- Top half of a toy tank's body; carries the turret, sheds drips. 100,000 a year.
- Worst load: 0.7 kg tank falling 750 mm, 5 J.
- Datum: floor under the body's middle; x to tail, y right, z up, mm.
- Lower hull meets it at z 26; its hollow posts end at (-80.5, ±27.5, 32), (-27.5, ±15.8, 41), (73, ±27, 39).
- Centred on z 26: arm journals 11.4 across, x -55; fixed sleeves 18, x 55; shaft hubs 6, x -71.8. Arms turn beyond y ±43.5.
- Gearbox tops to hold down: z 38.9 at y ±20 to ±32; z 46.8 at x -38.
- Turret stands on z 50.5, posts at (4, 12), (10, -9.5), (56, 10); its plug needs 8 mm at (22.5, -14).
- Lenses 8.15 across: x -17, -4, 9, 22, y ±34.2; lamp boards' tops z 42.4, their screws at x -41 and 41, y ±34.2.
- Fender pods sit on z 47.7, posts at x -63.5 and -41, y ±34.2.
- Nose roller: 9 wide, 2 mm pin, x -92, z 31.

The journals, sleeves and hubs are all centred on z 26, so I part the hull there: each gets half a round seat and drops in from above. ABS takes knocks, and at 100,000 a year it is moulded, pulled upward. Only the nose pin's holes lie across the pull, and two slides core them.

The skin is 1.3 mm, with most long inside corners rounded to 0.6 mm against a fall. Between the fenders the side skirts lie on the full wall and would make it 2.6 mm, which would sink and slow the moulding; so there I core it from inside, back to about 1.3 mm. Half rings of 20 mm round the journals carry the wall out to y 43.2, just short of the arms, for more bearing length. Ribs reach down to hold the gearboxes in place.

Drips decide the deck. Under the turret's foot it has only three holes, which the turret's screws fill, and a standpipe 3 mm high with an 8.2 mm bore, which passes the plug but keeps a film of water out. The hood ahead of it is shut too: its five vents, 1.3 mm wide and 12 to 22 long, are blind grooves, 0.35 mm deep like the other lines. Cut right through, they would let drips fall on the gearbox at x -38. Six bosses take 2.3 mm tapping screws from below, so no hull screw shows on top. The light ports are short tubes that guide the lenses.

The part in build123d (millimetres):

```python
"""Upper hull."""

import functools
import math
from build123d import *

ADD, CUT, COMMON = Mode.ADD, Mode.SUBTRACT, Mode.INTERSECT
SIDES = (-1, 1)  # left, right
WALL = 1.3
CASE_WALL = 1.1
DRAFT, BORE_DRAFT = 1, 0.6
CORNER = 0.6
PILOT = 1.8
CLEAR = 2.5
BOSS = 4.6
PIN_D = 2
FINE = 0.5
STOUT = 0.7
MOTOR_FLAT = 15.1
WHEEL_R = 26
WHEEL_PITCH = 55
SLEEVE_D = 18
SLEEVE_RIB = (34, 35.2)
SEAM, BELLY, DECK, HALF_WIDTH, FENDER_TOP = WHEEL_R, 10, 50.5, 41.7, 47.7
FLANK = [(HALF_WIDTH - 0.6, 60), (HALF_WIDTH, SEAM)]
BILGE = [(38.5, BELLY), (41.4, 14), (HALF_WIDTH, SEAM)]
TAIL_PLAN = [(60, 36), (79, 36), (86.5, 29)]
BUMPER_PLAN = [(70, 23), (87.5, 23), (90.5, 16), (91.5, 6)]
UPPER_MIDDLE = {
    "nose": ([(-87.3, SEAM), (-87, 38), (-84.5, 40), (-75, 41.3), (-71, 44.8), (-55, 47.3), (-24, 47.3), (-23.5, SEAM)], [(27.5, 60), (28, SEAM)]),
    "hood": ([(-86.5, SEAM), (-86.2, 38.5), (-76, 43), (-66, 48.5), (-58, 50.4), (-40, 52), (-28, 52), (-26.5, 49), (-26, SEAM)], [(10, 53), (20, 46), (20.5, SEAM)]),
    "deck": ([(-30.5, SEAM), (-30, 52), (68, 52), (76, 46), (76.6, SEAM)], [(25, DECK), (40.1, 46), (40.4, SEAM)]),
    "tail": ([(66, SEAM), (66.5, 49), (78, 48), (85, 41), (86, SEAM)], [(29, 50), (34.5, 42), (35, SEAM)], TAIL_PLAN),
    "bumper": ([(78, SEAM), (78.3, 40), (85, 39), (90, 33), (90.95, 27.5), (91, SEAM)], [(21, 45), (21.5, SEAM)], BUMPER_PLAN),
}
UPPER_SIDE = {
    "front fender": ([(-90, SEAM), (-88, 39.3), (-75.5, FENDER_TOP), (-29.5, FENDER_TOP), (-26.5, 45), (-26, SEAM)], [(23.4, SEAM), (24, 60), *FLANK]),
    "shoulder": ([(-56, SEAM), (-55.5, 46.5), (-42, 51.2), (-26, 51.2), (-23, 49), (-22.5, SEAM)], [(14, SEAM), (14.3, 49), (17.5, 52), (26, 52), (28.2, 47), (28.5, SEAM)]),
    "rear fender": ([(31, SEAM), (33, 45), (40, 57), (70, 57), (73, 54), (77.2, SEAM)], [(32, SEAM), (32.6, 60), *FLANK]),
}
LOWER_MIDDLE = {
    "tub": ([(-87.3, SEAM), (-87, 20), (-77.4, 8), (74, 8), (77, 14), (77.2, SEAM)], BILGE),
    "tail": ([(66, SEAM), (66.3, 8), (77, 8), (85.5, 18), (86, SEAM)], [(31, BELLY), (34.7, 14), (35, SEAM)], TAIL_PLAN),
    "bumper": ([(78, SEAM), (78.2, 15), (86, 17), (90.6, 22), (90.95, 24.5), (91, SEAM)], [(21.2, 12), (21.5, SEAM)], BUMPER_PLAN),
}
LOWER_SIDE = {"toe": ([(-90, SEAM), (-89.6, 22), (-80, 13), (-70, 13), (-69.7, SEAM)], [(23.4, SEAM), (23.7, BELLY), *BILGE])}
SKIRT = [(-31.3, 20), (-31, 45.3), (-24, 45.3), (-19, 40.1), (8, 40.1), (18, 45.3), (35, 45.3), (35.3, 20)]
SKIRT_Y, SKIRT_BEVEL = 39.9, 3.5  # the bevel along its top falls so much for each millimetre outward
VENTS = [(-50, 7), (-46.5, 11), (-43, 11), (-39.5, 9), (-36, 6)]  # x, half length
GRILLE_X, GRILLE_Y, GRILLE_PITCH, GRILLE_BARS = -86.4, (28, 36.5), 1.6, 7
HOOD_SEAM, FENDER_RIVETS, SEAM_W, SEAM_DEPTH = [(-85, 10.3), (-70, 10.3), (-70, 22.5)], [(x, 36.8) for x in (45, 56, 67)], 0.7, 0.35
PORT_X, PORT_PITCH, PORT_Y, PORT_Z, PORT_D, PORT_BORE, PORT_TILT = -17, 13, 34.2, 50.8, 10.4, 8.3, 14
PORTS = [PORT_X + k * PORT_PITCH for k in range(4)]
POD_SCREWS = (-63.5, -41)
NOSE_ROLLER = (-92, 31)
NOSE_ROLLER_L = 9
HULL_SCREWS = [(-80.5, 27.5, 32), (-27.5, 15.8, 41), (73, 27, 39)]  # x, y and the height at which the halves meet
PIVOT_BOSS_D, PIVOT_BOSS_Y = 20, 43.2
HOLD_DOWN_X = (-33, 20)
LAMP_Z = 41.4
LAMP_T = 1
LAMP_SCREWS = (POD_SCREWS[1], 41)
LENS_Z, LENS_T = 43.6, 1.1
DRIVE_R = 12.9
DRIVE_END_R = 11.9
JOURNAL_D = 11.4
JOURNAL_TEETH = 36
CROSS_TEETH = 12
WORM_WHEEL_TEETH = (36, 10)
CROSS_X = -WHEEL_PITCH - STOUT * (JOURNAL_TEETH + CROSS_TEETH) / 2
CROSS_HUB = 6
CROSS_RIB = (30.9, 32.8)
WORM_PITCH_D = 6
WORM_Y = (FINE * WORM_WHEEL_TEETH[0] + WORM_PITCH_D) / 2
DECK_SCREWS = [(4, 12), (10, -9.5), (56, 10)]
LEAD_HOLE = (22.5, -14)
LEAD_BORE = 8.2


def polar(r, angle, at=(0, 0)):
    return (at[0] + r * math.cos(math.radians(angle)), at[1] + r * math.sin(math.radians(angle)))


def bearing(a, b):
    return math.degrees(math.atan2(b[1] - a[1], b[0] - a[0]))


def mirrored(half):
    """An outline or a set of spots, completed across y = 0."""
    return [*half, *[(x, -y) for x, y in reversed(half)]]


def sense(points):
    return math.copysign(1, sum(a[0] * b[1] - a[1] * b[0] for a, b in zip(points, points[1:] + points[:1])))


def inset(points, by, opening=None):
    """An outline moved inward; its closing edge by `opening`, if that is given."""
    way, lines, corners = sense(points), [], []
    for k, (a, b) in enumerate(zip(points, points[1:] + points[:1])):
        nx, ny = polar(way, bearing(a, b) + 90)
        lines.append((nx, ny, nx * a[0] + ny * a[1] + (opening if opening is not None and k == len(points) - 1 else by)))
    for (a, b, c), (d, e, f) in zip(lines[-1:] + lines, lines):
        corners.append(((c * e - b * f) / (a * e - b * d), (a * f - c * d) / (a * e - b * d)))
    return corners


def polygon(points, r=0):
    with BuildSketch() as outline:
        Polygon(*points[:: int(sense(points))], align=None)
        if r:
            fillet(outline.vertices(), r)
    return outline.sketch


def rect(x0, x1, y0, y1, r=0):
    return polygon([(x0, y0), (x1, y0), (x1, y1), (x0, y1)], r)


def stroke(path, width):
    """A line of even width along a path."""
    ways = [bearing(a, b) for a, b in zip(path, path[1:])]
    bends = [(point, (a + b) / 2, width / 2 / math.cos(math.radians(b - a) / 2)) for point, a, b in zip(path, ways[:1] + ways, ways + ways[-1:])]
    return polygon([polar(r, way + 90, point) for point, way, r in bends] + [polar(r, way - 90, point) for point, way, r in reversed(bends)])


def pad(outline, z0, z1, mode=ADD, draft=DRAFT):
    """A sketch drawn at z0 and extruded to z1, narrowing by its draft."""
    solid = extrude(outline, abs(z1 - z0), dir=(0, 0, 1), taper=draft, mode=Mode.PRIVATE)
    add((solid if (solid.center().Z > 0) == (z1 > z0) else solid.mirror(Plane.XY)).moved(Pos(0, 0, z0)), mode=mode)


def post(spots, d, z0, z1, mode=ADD, draft=BORE_DRAFT):
    """Round bosses or holes, d across at z0, narrowing toward z1."""
    height, stand = abs(z1 - z0), dict(rotation=(0 if z1 > z0 else 180, 0, 0), align=(Align.CENTER, Align.CENTER, Align.MIN), mode=mode)
    with Locations(*[(x, y, z0) for x, y in spots]):
        if draft:
            Cone(d / 2, d / 2 - height * math.tan(math.radians(draft)), height, **stand)
        else:
            Cylinder(d / 2, height, **stand)


def hole(spots, d, z0, z1, lead=0):
    """Straight cored holes from z0 to z1, with a lead-in at z0."""
    post(spots, d, z0, z1, CUT, 0)
    if lead:
        post(spots, d + 2 * lead, z0, z0 + math.copysign(lead, z1 - z0), CUT, 45)


def pilot(spots, z0, z1, d=PILOT):
    """Cored holes in which tapping screws form their threads."""
    post(spots, d + 0.04, z0, z1, CUT)
    post(spots, d + 0.6, z0, z0 + math.copysign(0.35, z1 - z0), CUT, 45)


def deep_hole(spots, d, z0, z1, lead=0):
    """Cored holes that are d across at z1, and open by their draft toward z0, with a lead-in there."""
    post(spots, d, z1, z0, CUT, -BORE_DRAFT)
    if lead:
        post(spots, d + 2 * lead + 2 * abs(z1 - z0) * math.tan(math.radians(BORE_DRAFT)), z0, z0 + math.copysign(lead + 0.1, z1 - z0), CUT, 45)


def engrave(outlines, body, depth, aside=0):
    """Sinks outlines into the top of a body, to an even depth; with `aside`, into the flank that faces -y as well."""
    floor = body.moved(Pos(0, aside, -depth))
    z0, z1 = body.bounding_box().min.Z, body.bounding_box().max.Z
    add([extrude(o.moved(Pos(0, 0, z0 + 1)), z1 - z0, dir=(0, 0, 1), mode=Mode.PRIVATE).cut(floor) for o in outlines], mode=CUT)


def lies(edge, spans):
    """Whether an edge lies within spans of x, y and z; one value stands for the plane there."""
    box = edge.bounding_box()
    reach = {"x": (box.min.X, box.max.X), "y": (box.min.Y, box.max.Y), "z": (box.min.Z, box.max.Z)}
    limits = {axis: sorted(span) if isinstance(span, tuple) else (span - 0.02, span + 0.02) for axis, span in spans.items()}
    return all(low <= reach[axis][0] and reach[axis][1] <= high for axis, (low, high) in limits.items())


def round_corners(r, *places, but=None):
    """Rounds the inside corners of 60 degrees or more that lie in these places, each given by its spans."""
    sides = {edge: [] for edge in edges() if any(lies(edge, place) for place in places) and not (but and lies(edge, but))}
    for face in faces():
        for edge in face.edges():
            if edge in sides:
                sides[edge].append((face.normal_at(edge @ 0.5), edge % 0.5))
    fillet([edge for edge, ((a, along), *others) in sides.items() if any(a.cross(b).dot(along) < 0 and a.dot(b) < 0.5 for b, _ in others)], r)


def rod(d, a, b):
    """A round bar from point a to point b."""
    return Solid.make_cylinder(d / 2, math.dist(a, b), Plane(a, z_dir=Vector(b) - Vector(a)))


def facets(side, front, plan=None, wall=0):
    """A faceted block from its side view, front view and plan. It stands on the edge that closes each view; with a wall, its room, open there."""
    opening = -1 if wall else 0
    foot, crown = side[0][1], side[1][1]
    with BuildPart() as block:
        extrude(Plane.XZ * polygon(inset(side, wall, opening)), 60, both=True)
        extrude(Plane.YZ * polygon(inset(front, wall, opening)), 120, both=True, mode=COMMON)
        if plan:
            way = math.copysign(1, crown - foot)
            pad(polygon(inset(plan, wall)), foot - 2 * way, foot + 36 * way, COMMON)
    return block.part


def across(half):
    """A front view from its right half, which is given from the middle outward."""
    return [*[(-y, z) for y, z in reversed(half)], *half]


@functools.cache
def hull_body(upper, wall=0):
    """The skin of a hull half, or the room in it."""
    middle, side = (UPPER_MIDDLE, UPPER_SIDE) if upper else (LOWER_MIDDLE, LOWER_SIDE)
    with BuildPart() as body:
        for profile, front, *plan in middle.values():
            add(facets(profile, across(front), plan and mirrored(plan[0]), wall))
        for profile, front in side.values():
            block = facets(profile, front, wall=wall)
            add([block, block.mirror(Plane.XZ)])
    return body.part


def hull_seats():
    """The seats in the seam for the arms' journals and the rear sleeves."""
    seats = ((-WHEEL_PITCH, JOURNAL_D + 0.3, 37), (WHEEL_PITCH, SLEEVE_D + 0.2, SLEEVE_RIB[0] - 0.5))
    return [rod(d, (x, s * y, SEAM), (x, s * (PIVOT_BOSS_Y + 1), SEAM)) for x, d, y in seats for s in SIDES]


def nose_pin_way(side):
    x, z = NOSE_ROLLER
    return rod(PIN_D - 0.05, (x, side * NOSE_ROLLER_L / 2, z), (x, side * 60, z))


def cross_bearings():
    return [rod(CROSS_HUB + 0.2, (CROSS_X, s * (CROSS_RIB[0] - 1), SEAM), (CROSS_X, s * (CROSS_RIB[1] + 1), SEAM)) for s in SIDES]


def pivot_bosses(way):
    """Half rings round the arms' journals, on the half of the hull that lies that way from the seam."""
    with BuildPart() as bosses:
        add([rod(PIVOT_BOSS_D, (-WHEEL_PITCH, s * (HALF_WIDTH - 1), SEAM), (-WHEEL_PITCH, s * 45, SEAM)) for s in SIDES])
        pad(rect(-80, -30, -PIVOT_BOSS_Y, PIVOT_BOSS_Y), SEAM, SEAM + way * PIVOT_BOSS_D, COMMON)
    return bosses.part


def rib(x0, x1, y0, y1, free, root):
    """A rib of that size at its free edge, which thickens toward its root."""
    grow = abs(root - free) * math.tan(math.radians(BORE_DRAFT))
    (x0, x1), (y0, y1) = sorted((x0, x1)), sorted((y0, y1))
    pad(rect(x0 - grow, x1 + grow, y0 - grow, y1 + grow), root, free, draft=BORE_DRAFT)


def port_crown(side):
    """All that lies above the slanted mouths of one side's light ports."""
    plane = Plane((0, side * PORT_Y, PORT_Z), x_dir=(1, 0, 0), z_dir=(0, *polar(1, 90 - side * PORT_TILT)))
    return extrude(plane * rect(-40, 40, -8, 8), 8, mode=Mode.PRIVATE)


skin = hull_body(True)
ports = [(x, s * PORT_Y) for x in PORTS for s in SIDES]
with BuildPart() as inside:
    for x, y, z in HULL_SCREWS:
        post(mirrored([(x, y)]), BOSS + 0.3, z + 16, z)
    for x in LAMP_SCREWS:
        post(mirrored([(x, PORT_Y)]), BOSS + 0.2, 57, LAMP_Z + LAMP_T)
    for s in SIDES:
        rib(CROSS_X - 4.4, -WHEEL_PITCH - DRIVE_END_R, s * (CROSS_RIB[0] + 0.3), s * (CROSS_RIB[1] - 0.3), SEAM, FENDER_TOP)
        x, y, _ = HULL_SCREWS[0]
        rib(x - 1.8, x + 1.8, s * (y - 3.6), s * y, 38.6, FENDER_TOP)  # ties the front boss to the fender's wall
        for x in HOLD_DOWN_X:
            rib(x - 0.6, x + 0.6, s * 22, s * 28, SEAM + DRIVE_R + 0.05, 52)
    rib(-38.4, -37.1, -9, 9, SEAM + WORM_Y + MOTOR_FLAT / 2 + CASE_WALL + 0.2, 52)
    add(hull_body(True, WALL / 2), mode=COMMON)
with BuildPart() as tubes:
    post(ports, PORT_D + 0.2, LENS_Z + LENS_T, 54)
    add([port_crown(s) for s in SIDES], mode=CUT)
with BuildPart() as skirt:
    extrude(Plane.XZ.offset(-SKIRT_Y) * polygon(SKIRT), 8, dir=(0, 1, -SKIRT_BEVEL))
    add(facets([(-40, SEAM), (-40, 50), (40, 50), (40, SEAM)], [(SKIRT_Y + 0.35, SEAM), (SKIRT_Y - 0.05, 60), *FLANK]), mode=COMMON)
x, z = NOSE_ROLLER
lug = facets([(x - 3.4, SEAM), (x - 3.2, z + 1.5), (x - 1.2, z + 3.4), (-86.6, z + 5), (-86.4, SEAM)], [(4.7, SEAM), (4.9, 40), (7.9, 40), (8.1, SEAM)])
with BuildPart() as hull:
    add([skin, tubes.part])
    add(hull_body(True, WALL), mode=CUT)
    round_corners(CORNER, *[dict(x=(-89, -29), y=(s * (HALF_WIDTH - 2), s * (HALF_WIDTH - 1.2))) for s in SIDES])
    round_corners(CORNER, *[dict(x=(-29, 35), y=(s * 38.7, s * 38.9)) for s in SIDES])
    round_corners(CORNER, *[dict(x=(34, 76), y=(s * (HALF_WIDTH - 2), s * (HALF_WIDTH - 1.2))) for s in SIDES])
    round_corners(CORNER, *[dict(x=(-89, -51), y=(s * 24.6, s * 25.1)) for s in SIDES])
    round_corners(CORNER, *[dict(x=(34, 74), y=(s * 33.6, s * 33.9)) for s in SIDES])
    add([skirt.part, skirt.part.mirror(Plane.XZ), lug, lug.mirror(Plane.XZ), pivot_bosses(1)])
    core = skirt.part.moved(Pos(0, -WALL - 0.05, 0))  # thins the wall behind each skirt, from inside
    add([core, core.mirror(Plane.XZ)], mode=CUT)
    lines = []
    for s in SIDES:
        slats = [GRILLE_X + k * GRILLE_PITCH for k in range(GRILLE_BARS)]
        with BuildSketch(mode=Mode.PRIVATE) as grille:
            add([rect(x, x + SEAM_W, s * GRILLE_Y[0], s * GRILLE_Y[1]) for x in slats])
            add([rect(slats[0], slats[-1] + SEAM_W, s * y - SEAM_W / 2, s * y + SEAM_W / 2) for y in GRILLE_Y])
        lines += [grille.sketch, stroke([(x, s * y) for x, y in HOOD_SEAM], SEAM_W)]
        lines += [rect(-83.5, -78.5, s * 13, s * 21.5), rect(-77.3, -76.6, s * 12, s * 22.5)]  # headlamps
        lines += [rect(41, 69.5, s * 39.2, s * 39.8), rect(61, 61.7, s * 34, s * 38.2)]  # seams on the rear fenders
        lines += [rect(79 + k * 2, 79.8 + k * 2, s * 8, s * 24) for k in range(3)]  # louvres in the tail
    engrave(lines, skin, SEAM_DEPTH)
    post([(-81, s * y) for s in SIDES for y in (15.3, 19.2)], 2.8, 39.5, 40.9, draft=20)
    post(mirrored(FENDER_RIVETS), 3.2, 57, 57 - SEAM_DEPTH, CUT, 20)
    post(mirrored(FENDER_RIVETS), 2.3, 56.5, 57.3, draft=20)
    engrave([rect(x - 0.65, x + 0.65, -half, half, 0.6) for x, half in VENTS], skin, SEAM_DEPTH)  # blind, so that the hood sheds drips
    add(inside.part)
    hole(ports, PORT_BORE, 44, 54)
    for x, y, z in HULL_SCREWS:
        pilot(mirrored([(x, y)]), z, z + 7.2)
    pilot(mirrored([(LAMP_SCREWS[1], PORT_Y)]), LAMP_Z + LAMP_T, LAMP_Z + 6.6)
    hole(mirrored([(x, PORT_Y) for x in POD_SCREWS]) + DECK_SCREWS, CLEAR, LAMP_Z, DECK + 1)
    post([LEAD_HOLE], LEAD_BORE + 2.1, DECK, DECK + 3)  # the deck is shut but for this standpipe, which passes a JST EH plug
    deep_hole([LEAD_HOLE], LEAD_BORE, DECK - 2, DECK + 3)
    for s in SIDES:  # hidden under the pods
        pad(rect(POD_SCREWS[0] + 4, POD_SCREWS[1] - 4, s * 31, s * 38.5, 2), FENDER_TOP - 2, FENDER_TOP + 1, CUT, 0)
    add([*hull_seats(), *cross_bearings(), *[nose_pin_way(s) for s in SIDES]], mode=CUT)

result = hull.part
```
